Please design the lid that closes the underside of a robot's cast base. Behind it lie the cables, and the hall has coolant mist and chips on the floor, so the joint must reach IP54 with a flat gasket of 1 mm NBR rubber that is 0.85 mm thick when squeezed.

Take the base's centre and the floor as datums. The opening is 360 mm across. Around it lies a machined recess, 412 mm across, whose face is 10 mm above the floor. It has six M6 threads, 11 mm deep, evenly spaced on a 386 mm circle. Nothing may touch the floor, screw heads included. The lid carries no load and comes off only for work on the cables. We need 400 a year.

The lid only has to stay flat against a gasket, so it is a plain disc of 4 mm DC01 sheet, laser cut and powder coated against the coolant.

At 410 mm across it drops into the 412 recess with 1 mm all round, and covers 25 of the 26 mm of land round the opening. Twelve 6.6 mm holes on the 386 circle put the screws near the middle of that land, 12 mm from the plate's edge and 13 from the opening.

Height limits the thickness and decides the screws' heads. Gasket 0.85, sheet 4 and a button head of 3.3 make 8.15 mm, which leaves 1.85 mm to the floor. A cap screw's 6 mm head would reach 0.85 mm below the floor. It fits either way up.

The gasket decides the number of screws. To squeeze the rubber by 0.15 mm takes about 0.5 MPa, or 12.5 N per mm along the 25 mm land. Six screws would be 193 mm apart, and under that load a 25 mm strip of 3 mm sheet would bow by nearly 4 mm between two of them. The gasket would be squeezed only near the screws, and the joint wouldn't hold IP54. With twelve screws, 100 mm apart, and 4 mm sheet the strip bows by 0.12 mm, less than the squeeze, so the rubber stays pressed all round.

The base has threads for only six of these screws. Its designer is asked for six more, M6 and 11 mm deep, midway between the present ones on the 386 circle, and the gasket's designer for six more 6.6 mm holes to match.

CAD program (build123d, mm):

```python
"""Bottom plate, about the base's centre. z = 0 is the face on the gasket, 9.15 mm above the floor, and z points down."""

import math
from build123d import *

def polar(r, angle):
    return r * math.cos(math.radians(angle)), r * math.sin(math.radians(angle))


def ring(pcd, count, start=None):
    """Points on a bolt circle; they straddle the x axis unless a start is given."""
    return [polar(pcd / 2, (180 / count if start is None else start) + 360 * k / count) for k in range(count)]


CLEAR = {3: 3.4, 4: 4.5, 5: 5.5, 6: 6.6, 8: 9, 10: 11, 12: 13.5, 16: 17.5}


def machine(features):
    """Cuts the features from the part that is being built."""
    add([solid for feature in features for solid in feature.solids()], mode=Mode.SUBTRACT)


BOTTOM_PLATE_D = 410
BOTTOM_SCREWS = ring(386, 12, 0)  # 100 apart, to keep the gasket squeezed; the base's first six threads lie at 30 degrees and every 60 from there
SHEET = 4


def pierce(points, d):
    """Round holes in the sketch that is being drawn."""
    add([Face(Wire.make_circle(d / 2)).moved(Pos(*point)) for point in points], mode=Mode.SUBTRACT)


def bottom_plate_flat():
    with BuildSketch() as flat:
        Circle(BOTTOM_PLATE_D / 2)
        pierce(BOTTOM_SCREWS, CLEAR[6])
    return flat.sketch


sketch = bottom_plate_flat()
thickness = SHEET
features = ()

with BuildPart() as piece:
    extrude(sketch, amount=thickness)
    if features:
        machine(features)

result = piece.part
```
